A 68 kg indoor robot carries each driven wheel on a sprung trailing arm; we need 100 arms a year, for left and right. From the pivot, with y rearward and z up, two flanged bushes (20 mm outside, 10 long, flanges 1.5) run on a 16 mm pin, and the fixed 15 mm axle lies at y 170, z 0, with a flat 6.3 mm under its centre on which a bar presses from below, by two M6 screws 32 mm apart in y. The brake magnet hangs on two M4 screws, 28 mm from the axle at 30° above level, fore and aft, and its face stands 27.6 mm outboard of the pin's flange. A 32 mm spring seat with an M5 screw sits at y 220, z 39, and 20 mm buffers at y 258, with faces at z -12.2 and 62.5, stop the arm 7.5° down and 5° up. The wheel pushes up with 340 N, 78.6 mm outboard of the pin's flange, the spring down with 180 N, and the motor twists the axle with 12 N m.

Strength hardly matters here. At the root of the tail the spring and the upper buffer bend the arm with about 8.6 N m when the motor's twist adds to the wheel's push; on a section 26 wide and 16 high that is 8 MPa. The wheel stands 64 mm outboard of the arm's middle and twists the arm with 22 N m, which is about 4 MPa of shear in the section behind the pivot, 26 wide and 38 high. What matters is that the axle stays parallel to the pivot, so the arm is milled from 6061-T6 plate, with outline, axle saddle and pivot bore cut in one set-up, then anodised.

The arm is 26 mm wide: with one bush flange it fills the 27.6 mm up to the brake. The saddle is a 15 mm slot, open below, so the clamp bar reaches the axle's flat. Once the bar is off, the axle draws out sideways; it can't drop, because the brake magnet surrounds it. The sole beside it stops 0.5 mm above the axle's flat, so the bar bears on the axle and not on the arm. Its M6 threads are 12 mm deep.

The tail runs from z 23 to 39, which puts its faces on the buffers at the wanted angles. The arm is symmetrical about its middle plane, so one piece serves both sides.

The part in CadQuery (millimetres):

```python
"""Swing arm. Pivot, axle saddle and a tail for spring and buffers; the same piece serves both sides."""

from math import cos, radians, sin
import cadquery as cq

PITCH = {2.5: 0.45, 3: 0.5, 4: 0.7, 5: 0.8, 6: 1, 8: 1.25}  # ISO coarse threads
CLEAR = {2.5: 2.9, 3: 3.4, 4: 4.5, 5: 5.5, 6: 6.6, 8: 9}  # ISO 273 medium
ARM_REACH = 170
ARM_W = 26
BUSH_D = 20
TAIL_LOW, TAIL_HIGH, TAIL_END = 23, 39, ARM_REACH + 100  # from the pivot
SPRING_Y = 50
CLAMP_PITCH = 32
BRAKE_PCD = 56
AXLE_FLAT = 6.3
SHANK_D = 15
DOWN = (0, 0, -1)


def polar(r, angle, centre=(0, 0)):
    return centre[0] + r * cos(radians(angle)), centre[1] + r * sin(radians(angle))


def tapped(body, points, d, depth, plane):
    """Blind threads that go down from the plane, drilled three pitches deeper."""
    thread = cq.Workplane(plane).pushPoints(points).circle(d / 2).extrude(-depth)
    drill = cq.Workplane(plane).pushPoints(points).circle((d - PITCH[d]) / 2).extrude(-depth - 3 * PITCH[d])
    return body.cut(thread).cut(drill)


def outline(points):
    """A sketch through corners (u, v), or (u, v, radius) where they are rounded."""
    corners = [p[:2] for p in points]
    sketch = cq.Sketch().polygon(corners + corners[:1])
    for u, v, r in (p for p in points if len(p) > 2 and p[2]):
        sketch = sketch.reset().vertices(cq.selectors.NearestToPointSelector((u, v, 0))).fillet(r)
    return sketch.reset()


ARM_SOLE = 0.5 - AXLE_FLAT
ARM_OUTLINE = [(-18, -20, 17), (ARM_REACH - 28, ARM_SOLE, 20), (ARM_REACH + 26, ARM_SOLE, 3), (ARM_REACH + 36, TAIL_LOW, 8), (TAIL_END, TAIL_LOW, 1), (TAIL_END, TAIL_HIGH, 1),
               (ARM_REACH + 10, TAIL_HIGH, 20), (-18, 17, 17)]
BRAKE_BOLTS = [polar(BRAKE_PCD / 2, angle, (ARM_REACH, 0)) for angle in (30, 150)]
CLAMP_SCREWS = [(0, ARM_REACH - CLAMP_PITCH / 2), (0, ARM_REACH + CLAMP_PITCH / 2)]

half = ARM_W / 2
arm = cq.Workplane("YZ").placeSketch(outline(ARM_OUTLINE)).extrude(half, both=True)
arm = arm.cut(cq.Workplane("YZ").center(ARM_REACH, -10).slot2D(SHANK_D + 20, SHANK_D, 90).extrude(half, both=True))
arm = arm.cut(cq.Workplane("YZ").circle(BUSH_D / 2).extrude(half, both=True))
arm = arm.edges("%CIRCLE").filter(lambda e: abs(e.radius() - BUSH_D / 2) < 0.01).chamfer(0.4)
arm = arm.cut(cq.Workplane("YZ").pushPoints(BRAKE_BOLTS).circle(CLEAR[4] / 2).extrude(half, both=True))
arm = tapped(arm, CLAMP_SCREWS, 6, 12, cq.Plane((0, 0, ARM_SOLE), (-1, 0, 0), DOWN))
arm = arm.cut(
    cq.Workplane("XY", origin=(0, ARM_REACH + SPRING_Y, TAIL_LOW)).circle(CLEAR[5] / 2).extrude(TAIL_HIGH - TAIL_LOW)
)

result = arm
```
